A cabinet door needs a link that holds it where it is left and ends its swing at 107°. Measured from the hinge axis with the door shut, the link turns on a screw shoulder 10 mm across and 10 mm long, which it shares with a 3 mm washer, 241.5 mm toward the free edge and 52 mm to the rear; its other end carries a pin, whose 10 mm shoulder seats from below and whose M8 thread points up, and which runs in a slotted 1.5 mm sheet on the door, 14 mm behind the axis, from 639.7 mm (shut) to 225.1 mm (open), the sheet's top 3 mm under the link. A spring on the pin squeezes the sheet between two washers with 50 N, and their friction holds the door. A door switch stands 24 mm beyond the shut pin, someone may push the open door with 100 N at its edge, 743 mm from the hinge, and 200 a year go into dry rooms.

The pin's two end positions set the centres 400 mm apart. A straight bar does this, so I laser-cut it from 4 mm mild steel, 30 mm wide, and zinc-plate it.

At the stop the link is in tension, and its line passes 126 mm from the hinge: 100 N × 743/126 = 590 N. The slotted sheet's middle lies 5.75 mm below the link's, which adds 3.4 N m of bending. Beside the pin's hole 21.8 × 4 mm is left, so the stress is about 65 MPa. A 1.5 mm strip would see over 300 MPa there and yield.

The turning end has a 10.3 mm hole, which runs freely on the shoulder; with the washer it takes 7 of the 10 mm. The pin's hole is 8.2 mm, so the thread passes but the shoulder seats on its rim, and a nut can clamp it. The ends are rounded to 15 mm radius, which leaves 9 mm to the door switch.

The part in build123d (millimetres):

```python
"""Door stay. The origin is the centre of the turning hole, on the underside; x runs to the pin's hole, z up."""

from build123d import *

UP = (0, 0, 1)
BACK = (0, 1, 0)
RIGHT = (1, 0, 0)
CUT = Mode.SUBTRACT
SHOULDER_HOLE = 8.2
PIVOT_D = 10
STAY_LENGTH = 400
STAY_WIDE = 30
STAY_THICK = 4


def rounds(d, z0, z1, points=((0, 0),), mode=Mode.ADD):
    with Locations(*[(x, y, (z0 + z1) / 2) for x, y in points]):
        Cylinder(d / 2, abs(z1 - z0), mode=mode)


def along(axis, section, start, end, mode=Mode.ADD):
    """Extrudes a section drawn in (y, z), (x, z) or (x, y) along x, y or z."""
    plane, way = {"x": (Plane.YZ.offset(start), RIGHT), "y": (Plane.XZ.offset(-start), BACK), "z": (Plane.XY.offset(start), UP)}[axis]
    extrude(plane * section, amount=end - start, dir=way, mode=mode)


def slots(size, points, angle=0):
    with BuildSketch() as sketch:
        with Locations(*points):
            SlotOverall(*size, rotation=angle)
    return sketch.sketch


with BuildPart() as part:
    along("z", slots((STAY_LENGTH + STAY_WIDE, STAY_WIDE), [(STAY_LENGTH / 2, 0)]), 0, STAY_THICK)
    rounds(PIVOT_D + 0.3, 0, STAY_THICK, mode=CUT)
    rounds(SHOULDER_HOLE, 0, STAY_THICK, [(STAY_LENGTH, 0)], CUT)

result = part.part
```
